200,000 a year are needed of the fastener that fixes the blades of hedge shears permanently to their handle plates, two per blade.

It passes through a 4 mm steel plate and a 3.5 mm steel blade, both with 5.3 mm holes. The blade's free face slides on another blade, so nothing may stand above it. There the hole has a 90 degree countersink, 9 mm across at the surface. The plate's free face is flat and open, but one fastener sits 19 mm from the pivot under a 39 mm wide hand knob, which can come down to 3.9 mm above the plate.

When the user forces a thick stem, each fastener carries 1.55 kN across its axis. There must be no play, or the blade will work loose. The shears are used in the rain.

Play is the main risk, so I want a shank that swells into its holes. A 5 mm rivet of soft C10C steel does that: it drops into the 5.3 mm holes and fills them when it is set. The filled section is 22 mm², so 1.55 kN gives 70 MPa of shear.

The head is 9 mm wide and 2.5 mm high with a rounded top, and passes under the knob with 1.4 mm to spare at its lowest. The tail is upset into the countersink as a cone 8.4 mm across and ends 0.3 mm below the sliding face, so the other blade never touches it.

Cold heading makes the blank in one blow, which suits 200,000 a year, and zinc plating protects it from rain. The shape drawn is the rivet as set.

The part in FreeCAD (millimetres):

```python
"""Rivet. As set: the shank swells to fill its holes, and the tail lies in the countersink, below the sliding face."""

import FreeCAD as App
import Part
from FreeCAD import Vector

BLADE_T = 3.5
TANG_T = 4
LEVER_T = BLADE_T + TANG_T
RIVET_HEAD_D = 9
RIVET_HEAD_H = 2.5
RIVET_HEAD_R = 2
RIVET_SINK = 9
RIVET_HOLE = 5.3
RIVET_BELOW = 0.3

head = Part.makeCylinder(RIVET_HEAD_D / 2, RIVET_HEAD_H)
top_edges = [e for e in head.Edges if e.BoundBox.ZMin > RIVET_HEAD_H / 2]
head = head.makeFillet(RIVET_HEAD_R, top_edges)

length, tail_r = LEVER_T - RIVET_BELOW, RIVET_SINK / 2 - RIVET_BELOW
end = Vector(0, 0, -length)
swell = Part.makeCylinder(RIVET_HOLE / 2, length, end)
tail = Part.makeCone(tail_r, RIVET_HOLE / 2, tail_r - RIVET_HOLE / 2, end)

result = head.fuse(swell).fuse(tail).removeSplitter()
Part.show(result)
```
